A two-pole breaker has to sit behind a steel panel with its nose in the panel's window. It clips on a standard 35 mm rail (EN 60715 edges, 35 wide, 1.5 thick). We have no rail there, so this part must offer one.

Datum: the panel's inner face, at the centre of the window. The face that the breaker seats on lies 57 mm behind it. The rail edges stand upright, 17.5 mm left and right of centre, because the breaker lies on its side. The breaker is 35 mm high, or 36 from some makers, and 87 mm long across the rail; keep its ends free for wires. The panel has clearance holes for M4 screws, put in from outside, at 12.5 mm left and right and 26.5 mm up and down.

The handle is pushed sideways with up to 30 N, up to 15 mm in front of the panel. There is 40 mm of height above and below centre. Dry indoor use; 2,000 a year.

A length of bought rail would need two stand-offs as well. One folded strip does both jobs: a hat whose back is the rail and whose feet lie on the panel.

The sheet is 1.5 mm DC01 steel, because the breaker's hook and clip expect that thickness. The back is 35 mm wide, and its seat lies 57 mm from the feet. The legs are 37.2 mm apart inside, so a 36 mm breaker still goes between them. They stand edge-on to the handle's swing, which is their stiff direction, and the breaker's ends stay open for wires.

The screws come from outside, so the feet carry four M4 clinch nuts. A nut wants about 7 mm from its centre to the sheet's edge. At rail width it would have 5, so the strip widens to 40 mm for the first 8 mm from the panel and gives it 7.5. The saddle is 68 mm high overall.

It is turret punched, folded over a mandrel, tumbled and powder coated with the threads masked.

The model, in FreeCAD:

```python
"""Breaker saddle."""

import FreeCAD as App
import Part
from FreeCAD import Vector

MEDIUM = 1.5
R = 1.2
M4_NUT_HOLE = 5.4
NOSE_OUT = 1.5
RAIL_D = 60
RAIL_W, RAIL_T = 35, 1.5  # the saddle's back has the edges of an EN 60715 TH 35-15 rail
SADDLE_IN, SADDLE_H, SADDLE_DEEP = 37.2, 68, RAIL_D - NOSE_OUT - MEDIUM  # two modules of 18 seat on the rail within its play
SADDLE_W, SADDLE_STEP = 40, 8  # the feet are wider than the rail, for their nuts
SADDLE_SCREW_X, SADDLE_SCREW_Z = 12.5, 26.5
SIDES = (-1, 1)
SADDLE_SCREWS = [(i * SADDLE_SCREW_X, k * SADDLE_SCREW_Z) for i in SIDES for k in SIDES]

end, inner, outer = SADDLE_H / 2, SADDLE_IN / 2, SADDLE_IN / 2 + RAIL_T
back = SADDLE_DEEP + RAIL_T


# the bends lie between the screws; the feet's ends stay sharp
def bends(shape, inside):
    edges = []
    for edge in shape.Edges:
        c = edge.CenterOfMass
        if abs(c.x) < 1 and abs(c.z) < SADDLE_SCREW_Z:
            if (RAIL_T / 2 < c.y < back - RAIL_T / 2) == inside:
                edges.append(edge)
    return edges


profile = [
    (0, -end), (0, -inner), (SADDLE_DEEP, -inner),
    (SADDLE_DEEP, inner), (0, inner), (0, end),
    (RAIL_T, end), (RAIL_T, outer), (back, outer),
    (back, -outer), (RAIL_T, -outer), (RAIL_T, -end),
]
points = [Vector(-SADDLE_W / 2, y, z) for y, z in profile]
saddle = Part.Face(Part.makePolygon(points + points[:1])).extrude(Vector(SADDLE_W, 0, 0))
saddle = saddle.makeFillet(R, bends(saddle, True))
saddle = saddle.makeFillet(R + RAIL_T, bends(saddle, False))

# above the feet the saddle is as narrow as the rail
sides = [
    Part.makeBox((SADDLE_W - RAIL_W) / 2, SADDLE_DEEP, SADDLE_H, Vector(x, SADDLE_STEP, -end))
    for x in (-SADDLE_W / 2, RAIL_W / 2)
]
nut_holes = [
    Part.makeCylinder(M4_NUT_HOLE / 2, RAIL_T, Vector(x, 0, z), Vector(0, 1, 0))
    for x, z in SADDLE_SCREWS
]

result = saddle.cut(sides).cut(nut_holes)
Part.show(result)
```
